An electric starter sits in front of a drone's petrol engine, on three posts. Design the plate that joins motor and posts. Looking along the crankshaft, y is to the right wing and z up, from the crank's axis.
- The motor's centre is at (−27.0, −38.5), 47.0 mm from the crank. It has a spigot of 23.97 mm, 4 mm long, and two M3 threads 31 mm apart, square to the line of centres.
- The posts are at (−4, −66), (−38, −4) and (32, −22), each with a 5.97 mm spigot 2.5 mm long and an M4 bolt through it.
- The engine's 40 mm hub turns in the plate's plane, and a gear turns 6 mm ahead of it.
- Pinion and gear are module 1, each with teeth 0.12 mm thinner than half the pitch, which makes 0.24 mm backlash, so the centre distance matters. The tooth force reaches 320 N.
- Engine vibration, heat, fuel and rain.
- 150 a year.

What this plate really holds is the 47 mm between pinion and gear, so screws with clearance can't do the locating. The motor's 24 mm seat and the three 6 mm post seats are drilled and reamed in one jig, which leaves 0.03 mm of play on each spigot. They are masked when the plate is anodised, so the coating doesn't close them.

The rest is flat, and is laser-cut from 6061-T6. A thickness of 4 mm takes the motor's spigot in full and the posts' 2.5 mm spigots with room to spare.

The outline is drawn tight round the hub, the motor and the posts, with straight lines between them. A 45 mm hole leaves 2.5 mm round the turning hub and a closed ring at least 6.5 mm wide, which is stiffer than an open fork. Two 3.4 mm holes take the motor's screws.

The model, in CadQuery:

```python
"""Starter plate, drawn flat: x is to the right wing, y up, and z aft from its front face."""

import math
import cadquery as cq

CRANK_D = 40
STARTER_MODULE, STARTER_TEETH, PINION_TEETH, STARTER_ANGLE = 1, 76, 18, 235
STARTER_PLATE = 4
STARTER_POSTS = ((-4, -66), (-38, -4), (32, -22))
POST_SPIGOT = (6, 2.5)
MOTOR_SEAT = 24
MOTOR_SCREW_PITCH = 31
M3_CLEAR = 3.4


def sin(angle):
    return math.sin(math.radians(angle))


def cos(angle):
    return math.cos(math.radians(angle))


def tangent_angle(a, b):
    """Direction from each centre to its tangent point, for the outer tangent from circle a to b."""
    (ax, ay), ar = a
    (bx, by), br = b
    dx, dy = bx - ax, by - ay
    return math.degrees(math.atan2(dy, dx) - math.acos((ar - br) / math.hypot(dx, dy)))


def rim(circle, angle):
    (x, y), r = circle
    return (x + r * cos(angle), y + r * sin(angle))


STARTER_REACH = STARTER_MODULE * (STARTER_TEETH + PINION_TEETH) / 2
STARTER_AT = (STARTER_REACH * cos(STARTER_ANGLE), STARTER_REACH * sin(STARTER_ANGLE))
MOTOR_SCREWS = [(STARTER_AT[0] + reach * sin(STARTER_ANGLE), STARTER_AT[1] - reach * cos(STARTER_ANGLE)) for reach in (MOTOR_SCREW_PITCH / 2, -MOTOR_SCREW_PITCH / 2)]

# Corner circles of the outline, counter-clockwise
CORNERS = [
    ((0, 0), 29),
    (STARTER_POSTS[1], 6.5),
    (STARTER_AT, 20),
    (STARTER_POSTS[0], 6.5),
    (STARTER_POSTS[2], 6.5),
]
tangents = [tangent_angle(a, b) for a, b in zip(CORNERS, CORNERS[1:] + CORNERS[:1])]

outline = cq.Workplane("XY").moveTo(*rim(CORNERS[-1], tangents[-1]))
for i, corner in enumerate(CORNERS):
    start, end = tangents[i - 1], tangents[i]
    middle = start + (end - start) % 360 / 2
    outline = outline.lineTo(*rim(corner, start)).threePointArc(rim(corner, middle), rim(corner, end))

result = (
    outline.close()
    .pushPoints([(0, 0)])
    .circle(CRANK_D / 2 + 2.5)
    .pushPoints([STARTER_AT])
    .circle(MOTOR_SEAT / 2)
    .pushPoints(STARTER_POSTS)
    .circle(POST_SPIGOT[0] / 2)
    .pushPoints(MOTOR_SCREWS)
    .circle(M3_CLEAR / 2)
    .extrude(STARTER_PLATE)
)
```
